A robot ant has two elbowed feelers that children set by hand, and each must stay where it is put. A feeler is two mirror-image plates, 4 mm apart, on either side of a fixed 5 mm ball; you design one plate. M2 screws hold the plates to 3.2 mm spacers between them, and the ball stands between them on an upright 3.2 mm post. Take the ball's centre as datum, x forward, y up.

The feeler tilts 13° down, 40° up and 25° to each side about that ball. It weighs 6 g, with its weight about 35 mm out, so it pulls with roughly 2 N mm. Wires enter past a 5 mm roller on a 2 mm pin at (4.6,8.7). They end in a plug, 5 mm wide and 11 long, that starts at (58.3,-1.7) and points 43° downward. A 3 mm light sensor in a 4.3 mm soft sleeve follows it and must look out at the tip.

Quantity: 2,000 a year.

The ball has to be gripped, not just located. Where the plate's inner face meets it, the ball is 3.0 mm across. I make the seat 2.85 mm, so the ball bears about 0.05 mm before the plate is home. Two of the four screws stand on opposite sides of the ball, 4.4 and 4.3 mm from its centre, and set how hard it is squeezed. The full tilt sets the place of the front one, (3.9,-2.1): at 13° down its spacer's axis is 3.33 mm from the post's, where the two need 3.2 mm, so it clears the post by 0.13 mm. At (3.7,-2.4) the axes would be only 3.07 mm apart, and the feeler would stop at about 10.5°. Acrylic relaxes with time, so they may need retightening; the holding torque is to be tested.

The plate is 2 mm acrylic, laser cut. It rises to an elbow about 49 mm from the ball and comes down in a strip about 6 mm wide, just enough to cover the 5 mm plug. The strip ends level with the sensor's lens, which looks out between the plates. The other two screws sit near the elbow and just behind the plug. Engraved lines divide the feeler into segments without another operation.

The part in CadQuery (millimetres):

```python
"""Antenna plate A. x and y count from the ball's centre; z = 0 is the inner face, 2 mm from that centre, and the engraved face is the outer one."""

import cadquery as cq

SHEET = 2
GROOVE_W, GROOVE_DEEP = 0.3, 0.3
SCREW_HOLE = 2.2
PIN_HOLE = 2.2
ANTENNA_SPACERS = [(3.9, -2.1), (-4.1, 1.2), (27.7, 28.6), (56.9, -0.5)]  # the first clears the ball's post at 13° down
ANTENNA_ROLLER = (4.6, 8.7)
ANTENNA_SEAT = 2.85  # less than the ball's 3 mm at the inner face: the screws on each side of it set how hard the plates squeeze the ball
ANTENNA_JOINTS = [
    ((35, 35), (31.8, 29.7)), ((39.6, 28), (35, 24.7)), ((43, 22.7), (38, 19.2)), ((46, 17.8), (41.2, 14.3)), ((49.3, 13.2), (44.7, 9.2)),
    ((52.8, 8.7), (48.3, 4.5)), ((56.3, 4.2), (52, 0)), ((60.2, 0), (56, -4.4)), ((64.7, -4.2), (60, -8.7))]
SCAPE_ROOT = [(5.8, 2.4), (-4, 3.6)]
SCAPE_BACK = [(1.5, 8.6), (10, 17.9), (18, 27), (24, 33), (29, 36.2), (32.5, 36.6)]
SCAPE_FRONT = (16.5, 14)
ANTENNA_BASE = [(6, -2.2), (4.1, -4.6), (-1, -3.9), (-5.4, -0.9), (-6.2, 2)]
ANTENNA_TIP = [(68.3, -7.8), (70.3, -12), (68.3, -14.3), (65, -13)]


def bowed(a, b, bow):
    """Three points of an arc from a to b that bows to the left."""
    across = cq.Vector(a[1] - b[1], b[0] - a[0]).normalized() * bow
    return a, ((a[0] + b[0]) / 2 + across.x, (a[1] + b[1]) / 2 + across.y), b


ANTENNA_LINES = [bowed(*SCAPE_ROOT, -1.2), *(bowed(*ends, 0.4) for ends in ANTENNA_JOINTS)]


def grooves(lines):
    """Cutters for round-ended grooves along the arcs, down from the outer face."""
    cuts = cq.Workplane("XY", origin=(0, 0, SHEET))
    for points in lines:
        a, top, b = (cq.Vector(*p) for p in points)
        middle = (a + b) * 0.5
        rise = (top - middle).Length
        radius = ((b - a).Length ** 2 / 4 + rise ** 2) / (2 * rise)
        centre = top + (middle - top) * (radius / rise)
        outer, inner = (
            [(centre + (p - centre) * ((radius + side) / radius)).toTuple()[:2] for p in (a, top, b)]
            for side in (GROOVE_W / 2, -GROOVE_W / 2))
        cuts = (
            cuts.moveTo(*outer[0])
            .threePointArc(outer[1], outer[2])
            .tangentArcPoint(inner[2], relative=False)
            .threePointArc(inner[1], inner[0])
            .tangentArcPoint(outer[0], relative=False)
            .close()
        )
    return cuts.extrude(-GROOVE_DEEP)


outline = (
    cq.Workplane("XY")
    .moveTo(*SCAPE_ROOT[0])
    .spline([*ANTENNA_BASE, SCAPE_ROOT[1]], includeCurrent=True)
    .spline([*SCAPE_BACK, ANTENNA_JOINTS[0][0]], includeCurrent=True)
)
for upper, lower in zip(ANTENNA_JOINTS, ANTENNA_JOINTS[1:]):
    outline = outline.threePointArc(*bowed(upper[0], lower[0], 0.3)[1:])
outline = outline.spline([*ANTENNA_TIP, ANTENNA_JOINTS[-1][1]], includeCurrent=True)
for lower, upper in zip(ANTENNA_JOINTS[::-1], ANTENNA_JOINTS[-2::-1]):
    outline = outline.threePointArc(*bowed(lower[1], upper[1], 0.4)[1:])

plate = (
    outline.threePointArc(SCAPE_FRONT, SCAPE_ROOT[0])
    .close()
    .pushPoints(ANTENNA_SPACERS)
    .circle(SCREW_HOLE / 2)
    .moveTo(0, 0)
    .circle(ANTENNA_SEAT / 2)
    .moveTo(*ANTENNA_ROLLER)
    .circle(PIN_HOLE / 2)
    .extrude(SHEET)
    .cut(grooves(ANTENNA_LINES))
)

result = plate
```
